A spraying drone carries a camera and two headlamps in a cast aluminium housing on its nose. The housing is open toward the drone's shell; this part shuts it.

Datum: the shell's flat outer face, z outward, x across, y up.

- The housing's rebate is eight-sided, 92 × 36 at the shell, and narrows by 4 degrees a side. Its ledge lies at z 3.4.
- Two M3 screws come through the shell, which is 2 mm of ASA, at x ±16.5, y −6, into housing bosses that end at z 3.4. Their clamping force must pass through this part.
- A lead grommet with a 16 mm flange, 2 high, sits on the shell at x 0, y −1.
- A soft seal 2 mm thick lies against the shell round leads and screws. It needs 30 % squeeze, whatever the screws' torque.
- The housing swings between 20 and 80 °C, and must stay tight to IP65.
- 1,000 a year.

The screws must clamp hard while the seal is squeezed by a fixed amount, so the part needs its own stops. I make it a 2 mm plate against the housing's ledge, with a collar round each screw that stands 1.4 proud and bears on the shell. That gap squeezes the 2 mm seal by 30 %.

It is moulded in ASA, which stands weather, and the collars come with it. ASA grows more than aluminium: over 91 mm and 60 K the difference is about 0.4 mm, or 0.2 a side. The outline therefore stays 0.4 inside the rebate all round, and an elastic sealant fills that bead. The edge follows the rebate's 4 degrees, which also serves as draft.

The opening for the leads is 17 mm, so that it clears the grommet's flange, which is higher than the gap. The screw holes are 5.3, for a sleeve round each screw.

Collars alone wouldn't hold the squeeze whatever the torque. An M3 screw tightened to 1 N m pulls with about 1.7 kN; on the 18 mm² of a plain 6 mm collar's end that is 90 MPa, while ASA yields near 45, and sooner at 80 °C. The shell under the screw's head would fare no better. So each screw has a stainless steel sleeve, 5 outside, 3.2 inside and 5.4 long, that takes the force from a 7 mm washer under the screw's head through shell and back to the boss. On the sleeve's 11.6 mm² it is 147 MPa, and the boss's cast aluminium yields near 160. With the washer, 0.5 thick, an M3 × 10 screw reaches 4.1 mm into the boss.

The sleeve has 0.15 play a side in its hole, because between the screws, 33 mm apart, ASA outgrows the housing by 0.07 a side; the rest is for the moulding's tolerance. The collars are 8, which leaves them a wall of at least 1.25. I ask the shell's designer for the same 5.3 holes, and the seal's designer for holes of 8.4 round the collars.

The part in build123d (millimetres):

```python
"""Camera back. Shuts the housing; its collars bear on the shell and set the gasket's squeeze, and a steel sleeve in each takes the screw's force."""

import math
from build123d import *

def tan(angle):
    return math.tan(math.radians(angle))


WALL = 2
CAMERA_FACE = ((38, -16), (47, -8), (47, 10), (38, 22))
CAMERA_SCREW, CAMERA_LEAD_Y = (16.5, -6), -1
CAMERA_GAP, CAMERA_REBATE = 1.4, 1  # between the shell and the back that is bonded into the housing, and the wall left round that back
CAMERA_BEAD = 0.4  # elastic sealant round the back, which swells more with heat than the housing
CAMERA_OPENING, CAMERA_COLLAR = 17, 8  # in the back for the grommet, and on it round each screw
CAMERA_SLEEVE_HOLE = 5.3  # for the 5 mm steel sleeve between each screw's washer and its boss
BASE = (Align.CENTER, Align.CENTER, Align.MIN)
BOTH = (1, -1)


def mirrored(points):
    """A closed outline from its right half."""
    return [*points, *((-x, *rest) for x, *rest in reversed(points) if x)]


def polygon(points, radius=0, plane=Plane.XY, inset=0):
    """A sketch through points, drawn in by inset, with rounded corners; a point's third number rounds that corner alone."""
    corners = [tuple(p[:2]) for p in points]
    turning = sum(a[0] * b[1] - a[1] * b[0] for a, b in zip(corners, [*corners[1:], corners[0]]))
    with BuildSketch(plane) as sketch:
        Polygon(*(corners if turning > 0 else corners[::-1]), align=None)
        if inset:
            offset(amount=-inset, kind=Kind.INTERSECTION)
        if radius:
            fillet(sketch.vertices(), radius)
        for x, y, own in (p for p in points if len(p) == 3):
            fillet(sketch.vertices().sort_by_distance((x, y, 0))[0], own)
    return sketch.sketch


CAMERA_SCREWS = [(side * CAMERA_SCREW[0], CAMERA_SCREW[1]) for side in BOTH]

inset = CAMERA_REBATE + CAMERA_GAP * tan(4) + CAMERA_BEAD
with BuildPart() as back:
    extrude(polygon(mirrored(CAMERA_FACE), 4 - inset, Plane.XY.offset(CAMERA_GAP), inset), WALL, taper=4)
    with Locations(*CAMERA_SCREWS):
        Cone(CAMERA_COLLAR / 2 - 0.1, CAMERA_COLLAR / 2, CAMERA_GAP, align=BASE)
        Cylinder(CAMERA_SLEEVE_HOLE / 2, CAMERA_GAP + WALL, align=BASE, mode=Mode.SUBTRACT)
    with Locations((0, CAMERA_LEAD_Y)):
        Cylinder(CAMERA_OPENING / 2, CAMERA_GAP + WALL, align=BASE, mode=Mode.SUBTRACT)

result = back.part
```
